Inside a robot cell a folded steel hood, 764 mm wide and 707 mm high, covers the robot's controller; this part closes the hood's rear end, so that nobody at the controller can put a hand through to the arm. It must still let out the controller's warm air, and it carries an emergency stop that faces the arm. Measured from the middle of the lower edge, the controller reaches 335 mm to either side and 650 mm up, and its back is 40 mm from this part. The stop button is a 22 mm device whose contacts are 30 mm high and reach 47 mm back from the panel's front face. The yearly need is 40.

A flat sheet does the whole job: 1.9 mm DC01, laser cut to the hood's 764 x 707 mm and welded to its end, then coated with it.

Warm air collects high behind the controller, so the vents sit between 400 and 640 mm up. There are nine slots, 8 x 240 mm with round ends, at 60 mm pitch. Together they open about 170 cm², while each is too narrow for a hand.

The button decides its own height. Its contacts end 45 mm behind the sheet, and the controller leaves only 40 mm. I therefore put the 22.3 mm hole 672 mm up, where the contacts pass over the controller's top with about 7 mm to spare. At 300 mm to the side it is also clear of the last slot.

The model, in FreeCAD:

```python
"""Bay back. x and z start at the middle of its lower edge, with z up; y points toward the arm, and the sheet lies from y = 510 to 511.9."""

import FreeCAD as App
import Part
from FreeCAD import Vector

THIN = 1.9
INNER_STOP_Z = 672
BUTTON_HOLE = 22.3
HOOD_DEPTH = 510
HOOD_H = 707
HOOD_W = 764
Y = Vector(0, 1, 0)


def oblong(u0, u1, v0, v1):
    """An upright slot with round ends, through the sheet."""
    radius, middle = (u1 - u0) / 2, (u0 + u1) / 2
    a = Vector(u0, HOOD_DEPTH, v0 + radius)
    b = Vector(u1, HOOD_DEPTH, v0 + radius)
    c = Vector(u1, HOOD_DEPTH, v1 - radius)
    d = Vector(u0, HOOD_DEPTH, v1 - radius)
    wire = Part.Wire([
        Part.Arc(a, Vector(middle, HOOD_DEPTH, v0), b).toShape(),
        Part.LineSegment(b, c).toShape(),
        Part.Arc(c, Vector(middle, HOOD_DEPTH, v1), d).toShape(),
        Part.LineSegment(d, a).toShape(),
    ])
    return Part.Face(wire).extrude(Y * THIN)


INNER_STOP = Vector(300, HOOD_DEPTH + THIN, INNER_STOP_Z)


def make_bay_back():
    back = Part.makeBox(HOOD_W, THIN, HOOD_H, Vector(-HOOD_W / 2, HOOD_DEPTH, 0))
    back = back.makeFillet(4, [e for e in back.Edges if abs(e.Length - THIN) < 1e-6])
    cuts = [oblong(x - 4, x + 4, 400, 640) for x in range(-240, 241, 60)]  # vents
    cuts.append(Part.makeCylinder(BUTTON_HOLE / 2, THIN, INNER_STOP, -Y))
    return back.cut(Part.makeCompound(cuts))


result = make_bay_back()
Part.show(result)
```
